Please design the forearm of a palletizing robot. Datum: the elbow axis and the arm's mid-plane.

- *Elbow:* it turns on two taper roller bearings, 100 mm outside and 20 mm wide, with their outer rings' inner ends 73 mm to each side. The lower arm's fork is 224 mm wide inside.
- *Wrist, 1,350 mm ahead:* a fixed shaft, 54 mm stepping to 52, between housing ears 204 mm apart.
- *Tail, 490 mm behind and 9 mm up:* a 48 mm pin. The drive link's eye is 56 mm wide and 68 mm in radius, with a 10 mm cap on its left.
- Cables and a 12 mm air tube come in from below at the elbow, in a 32 mm conduit. The cables leave near the wrist. The air tube leaves just above the elbow, and is clipped along the top of the arm.

Through the tail the drive link puts up to 11.2 kN m on the elbow. Where it lies flattest, 21° from the tail, it pushes or pulls with 64 kN. The arm works in dust, and 200 a year are needed.

Bending is greatest at the elbow and falls to nothing at the wrist, so the arm is a tapered hollow box. It is 184 mm wide, about 230 high just ahead of the elbow and 132 at the nose. The cables run inside at the elbow and again near the wrist.

Sand casting in ductile iron gives box, bearing hubs and tail in one piece. One long core shapes the inside, and 94 mm holes support it and let the sand out.

With 10 mm walls the stress is low. At the core hole 420 mm ahead of the elbow the moment is 7.7 kN m, and the 212 mm high section bears about 25 MPa.

A cross tube joins the elbow's two bearing seats. They are bored in line from both sides, with shoulders at ±73 mm. The hub is 214 mm wide and leaves 5 mm a side in the fork; the nose is 196 and leaves 4. The tail is slotted 92 mm wide, which clears the link's cap by 8.

The part in build123d (millimetres):

```python
"""Forearm."""

import math
from collections import namedtuple
from build123d import *

LEFT, RIGHT = -1, 1
DRAFT = 1
LEAD_IN = 1  # chamfer at the mouth of a bored seat
PITCH = {3: 0.5, 4: 0.7, 5: 0.8, 6: 1, 8: 1.25, 10: 1.5, 12: 1.75, 16: 2, 20: 2.5, 24: 3}
TOOLING_HOLE = 8  # the large castings are screwed to the machine's table through these
NIPPLE_D = 6
FOREARM = 1350
CRANK = 490
TAIL_RISE = 1  # degrees by which the forearm's tail stands above its axis
TAIL = (CRANK * math.cos(math.radians(TAIL_RISE)), CRANK * math.sin(math.radians(TAIL_RISE)))
Taper = namedtuple("Taper", "code bore od t cup roller count grams abutment")  # abutment: the least bore behind the cup that clears the cage
B40 = Taper(32008, 40, 68, 19, 14.5, 6.6, 22, 270, 60)
B50, B70 = Taper(32010, 50, 80, 20, 15.5, 7, 24, 370, 72), Taper(32914, 70, 100, 20, 16, 6.8, 32, 490, 93)
Pivot = namedtuple("Pivot", "name bearing seal width cap_d cap_pcd cap_m washer flange_d flange_pcd flange_m boss")
LARGE = Pivot("Large", B40, (48, 62, 8), 56, 106, 88, 6, 46, 90, 70, 8, 112)
PIN_SCREWS = 4
Trunnion = namedtuple("Trunnion", "bearing seal hub ear face cap_d cap_t cap_pcd cap_m screws spigot")
ELBOW = Trunnion(B70, (80, 100, 10), 107, 112, 165, 182, 14, 156, 8, 12, 56)
WRIST = Trunnion(B50, (60, 80, 8), 98, 102, 150, 112, 12, 96, 6, 8, 6)
WRIST_LANDS, LAND_L = (52, 54), 40  # the wrist shaft is tight in the forearm on two lands only, and is drawn in by its end thread until its collar seats
ELBOW_CUP_Y = 73
WALL = 10
PLUG_HOLE = 94
FOREARM_SIDE = [(-FOREARM, -12, 66), (-205, -74, -90), (0, 0, 100), (215, -108, -90), (*TAIL, 74), (195, 130, 122), (-150, -48, 300)]
FOREARM_ROOM = [(-1230, 3, 70), *FOREARM_SIDE[1:4], (275, 72, 90), *FOREARM_SIDE[5:]]
FOREARM_HALF, FOREARM_EDGE, ELBOW_BOSS_D, NOSE_BOSS_D = 92, 16, 156, 92
ELBOW_TUBE_D, ELBOW_TUBE_BORE, ELBOW_HOUSING = 100, 84, [(50, 50), (63, 62), (65, FOREARM_HALF)]  # radius, y: the cross tube swells round each bearing
UNDERSIDE, CROWN, BACK = 0, 5, 6  # straight sides of the outline
TAIL_SLOT_CORNERS, TAIL_SLOT_HALF, TAIL_FACE = [(300, -150, 5), (650, -150, 5), (650, 250, 5), (400, 250, 5), (400, 10, 40)], 46, 98
HUB_WINDOW_CORNERS, HUB_WINDOW_HALF = [(-122, -20, 5), (-135, -130, 5), (150, -130, 5), (122, -20, 5)], 42
WINDOW_BEADS, BEAD_R = [(-122, -22), (127, -42)], 9  # round the window's ends, where the conduit may touch
FOREARM_PLUGS = [(UNDERSIDE, -420), (UNDERSIDE, -760), (BACK, -630)]
GLAND_X, CONDUIT_ELBOW_X, AIR_OUT_X, WRIST_LEADS_X, CLIP_X, LEAD_CLIP_X = 50, -760, -25, -1180, (-900, -1120), -1270
GLAND_M = 50
LEAD_HOLE = 50
AIR_HOLE = 24
FOREARM_TOOLING = [(-30, 85), (120, 60), (-1262, -20)]
Holes = namedtuple("Holes", "frames d depth tap tap_depth pitch sink ream", defaults=(0, 0, 0, 0, False))
Seat = namedtuple("Seat", "frame face steps")  # a faced boss with bores: (diameter, depth), ...
FLIP = Rot(180, 0, 0)


def side(at, y, way):
    return Location(Plane((at[0], y, at[1]), x_dir=(1, 0, 0), z_dir=(0, way, 0)))


def ring(frame, pcd, count, phase=0):
    return [frame * Rot(0, 0, phase + 360 * k / count) * Pos(pcd / 2, 0) for k in range(count)]


def tapped(frames, m, depth, pitch=None, run_out=3):
    pitch = pitch or PITCH[m]
    return Holes(frames, round(m - pitch + 0.01, 1), depth + run_out * pitch, m, depth, pitch)


def reamed(frames, d, depth):
    return Holes(frames, d, depth, ream=True)


def tooling(points, half):
    return [Holes([side(p, way * half, way) for p in points], TOOLING_HOLE, min(half + 2, 45)) for way in (LEFT, RIGHT)]


def pin_holes(p, frame, length):
    return [Holes([frame], p.seal[0], length + 1, sink=p.seal[0] + 2 * LEAD_IN, ream=True), tapped(ring(frame, p.flange_pcd, PIN_SCREWS, 45), p.flange_m, 18)]


def land_holes(near):
    """The stepped bore of the wrist shaft, from the face at which it comes in."""
    small, large = WRIST_LANDS
    return [Holes([near], small, 2 * WRIST.hub + 1, ream=True), Holes([near], large, 2 * WRIST.hub - LAND_L - 1, sink=large + 2 * LEAD_IN, ream=True)]


def rounded(corners):
    """The circles that round a polygon's corners."""
    circles = []
    for k, (x, z, r) in enumerate(corners):
        here = Vector(x, z)
        back, ahead = ((Vector(*corners[j % len(corners)][:2]) - here).normalized() for j in (k - 1, k + 1))
        centre = here + (back + ahead) * (r / abs(ahead.cross(back).Z))
        circles.append((centre.X, centre.Y, math.copysign(r, ahead.cross(back).Z)))
    return circles


def normal(circles, k):
    """Direction in which the straight side after circle k faces."""
    (x0, z0, r0), (x1, z1, r1) = circles[k], circles[(k + 1) % len(circles)]
    return math.atan2(z1 - z0, x1 - x0) - math.acos((r0 - r1) / math.hypot(x1 - x0, z1 - z0))


def on_forearm(k, x):
    """A frame on the parting line of one of the forearm's straight sides."""
    a, (cx, cz, r) = normal(FOREARM_SIDE, k), FOREARM_SIDE[k]
    return Pos(x, 0, cz + (r - (x - cx) * math.cos(a)) / math.sin(a)) * Rot(0, 90 - math.degrees(a), 0)


ORIGIN = (0, 0)
NOSE_AT = (-FOREARM, 0)
TAIL_FRAME = side(TAIL, TAIL_FACE, RIGHT)
ELBOW_NIPPLE = Rot(0, 58, 0) * Pos(0, 30, -ELBOW_TUBE_D / 2) * FLIP  # reached through the hub's window; it feeds both bearings from between them
WRIST_LOCKS = [Pos(-FOREARM, y, FOREARM_SIDE[0][1] - FOREARM_SIDE[0][2]) * FLIP for y in (-45, 45)]
CLIP_FRAMES, LEAD_CLIP_FRAME = [on_forearm(BACK, x) * Rot(0, 0, 90) for x in CLIP_X], on_forearm(BACK, LEAD_CLIP_X) * Rot(0, 0, -90)
ELBOW_BORES = [(B70.od, ELBOW.hub - ELBOW_CUP_Y), (B70.abutment, ELBOW.hub - ELBOW_CUP_Y + 5)]
FOREARM_SEATS = [Seat(side(at, way * y, way), d, steps) for way in (LEFT, RIGHT)
                 for at, y, d, steps in ((ORIGIN, ELBOW.hub, ELBOW_BOSS_D, ELBOW_BORES), (NOSE_AT, WRIST.hub, NOSE_BOSS_D, []), (TAIL, TAIL_FACE, LARGE.flange_d + 8, []))]
FOREARM_CLAMPS = tooling(FOREARM_TOOLING, FOREARM_HALF)
FOREARM_HOLES = [*land_holes(FOREARM_SEATS[1].frame), reamed([ELBOW_NIPPLE], NIPPLE_D, (ELBOW_TUBE_D - ELBOW_TUBE_BORE) / 2 + 2),
                 *pin_holes(LARGE, TAIL_FRAME, 2 * TAIL_FACE), tapped(WRIST_LOCKS, 12, 58), tapped([*CLIP_FRAMES, LEAD_CLIP_FRAME], 5, WALL + 3),
                 tapped([on_forearm(CROWN, GLAND_X), on_forearm(BACK, CONDUIT_ELBOW_X)], GLAND_M, WALL + 4, 1.5),
                 Holes([on_forearm(CROWN, AIR_OUT_X)], AIR_HOLE, WALL + 2), Holes([on_forearm(BACK, WRIST_LEADS_X)], LEAD_HOLE, WALL + 3)]


def outline(circles, inset=0):
    with BuildSketch() as shape:
        with BuildLine():
            for k, (x, z, r) in enumerate(circles):
                before, after = normal(circles, k - 1), normal(circles, k)
                sweep_by = (after - before) % math.tau - (math.tau if r < 0 else 0)
                arc = [(x + (r - inset) * math.cos(a), z + (r - inset) * math.sin(a)) for a in (before, before + sweep_by / 2, after)]
                nx, nz, nr = circles[(k + 1) % len(circles)]
                ThreePointArc(*arc)
                Line(arc[2], (nx + (nr - inset) * math.cos(after), nz + (nr - inset) * math.sin(after)))
        make_face()
    return shape.face()


def disc(at, r):
    with BuildSketch() as shape:
        with Locations(at):
            Circle(r)
    return shape.face()


def drafted(face, height, edge=0, draft=DRAFT):
    """A face drawn up along z with draft, its upper edge rounded."""
    with BuildPart() as half:
        extrude(face if face.normal_at().Z > 0 else -face, amount=height, taper=draft)
        if edge:
            fillet(half.faces().sort_by(Axis.Z)[-1].edges(), edge)
    return half.part


def slab(face, y0, y1, parting=0, edge=0):
    """A side outline from y0 to y1, drafted both ways from the parting."""
    plane = Plane.XZ.offset(-parting)
    with BuildPart() as body:
        if y0 < parting:
            add(plane * drafted(face, parting - y0, edge))
        if y1 > parting:
            add((plane * drafted(face, y1 - parting, edge)).mirror(plane))
    return body.part


def across(face, y0, y1):
    with BuildPart() as body:
        extrude(Plane.XZ.offset(-y0) * face, amount=y1 - y0, dir=(0, 1, 0))
    return body.part


def spun(points):
    with BuildPart() as body:
        with BuildSketch(Plane.XZ):
            Polygon(*points, align=None)
        revolve(axis=Axis.Z)
    return body.part


def boss(seat, length):
    return seat.frame * spun([(0, 0), (0, -length), (seat.face / 2 + length * math.tan(math.radians(DRAFT)), -length), (seat.face / 2, 0)])


def solid_of(points):
    return spun([(0, points[0][1]), *points, (0, points[-1][1])])


def drills(holes):
    tools = []
    for h in holes:
        r, mouth = h.d / 2, (h.tap or h.d) / 2
        points = [(h.sink / 2, 1), (h.sink / 2, 0), (mouth, mouth - h.sink / 2)] if h.sink else [(mouth, 1)]
        points += [(mouth, -h.tap_depth), (r, -h.tap_depth)] if h.tap else []
        tool = spun([(0, 1), *points, (r, -h.depth), (0, -h.depth - 0.6 * r)])
        tools += [f * tool for f in h.frames]
    return tools


def bores(seats):
    tools = []
    for seat in (s for s in seats if s.steps):
        r = seat.steps[0][0] / 2
        points, top = [(r + LEAD_IN, 1), (r + LEAD_IN, 0)], LEAD_IN
        for d, depth in seat.steps:
            points, top = points + [(d / 2, -top), (d / 2, -depth)], depth
        tools.append(seat.frame * solid_of(points))
    return tools


def forearm_room(inset):
    return slab(outline(FOREARM_ROOM, inset), inset - FOREARM_HALF, FOREARM_HALF - inset, edge=FOREARM_EDGE - inset)


def core_holes(frames):
    return [f * solid_of([(PLUG_HOLE / 2, -WALL - 4), (PLUG_HOLE / 2, 2)]) for f in frames]


def forearm_casting():
    with BuildPart() as arm:
        add(slab(outline(FOREARM_SIDE), -FOREARM_HALF, FOREARM_HALF, edge=FOREARM_EDGE))
        add([boss(seat, abs(seat.frame.position.Y) - FOREARM_HALF + 8) for seat in FOREARM_SEATS])
        add(forearm_room(WALL), mode=Mode.SUBTRACT)
        add(across(outline(rounded(HUB_WINDOW_CORNERS)), -HUB_WINDOW_HALF, HUB_WINDOW_HALF), mode=Mode.SUBTRACT)
        add([across(disc(at, BEAD_R), -HUB_WINDOW_HALF, HUB_WINDOW_HALF) for at in WINDOW_BEADS])
        add(side(ORIGIN, 0, RIGHT) * solid_of([(r, -y) for r, y in reversed(ELBOW_HOUSING)] + ELBOW_HOUSING))
        add(across(disc(ORIGIN, ELBOW_TUBE_BORE / 2), -ELBOW.hub, ELBOW.hub), mode=Mode.SUBTRACT)
        add(across(outline(rounded(TAIL_SLOT_CORNERS)), -TAIL_SLOT_HALF, TAIL_SLOT_HALF), mode=Mode.SUBTRACT)
        add(core_holes([on_forearm(*at) for at in FOREARM_PLUGS]), mode=Mode.SUBTRACT)
    return arm.part


blank = forearm_casting()
seats = FOREARM_SEATS
holes = FOREARM_CLAMPS + FOREARM_HOLES

with BuildPart() as piece:
    add(blank)
    for tools in (bores(seats), *(drills([h]) for h in holes)):
        if tools:
            add(tools, mode=Mode.SUBTRACT)

result = piece.part
```
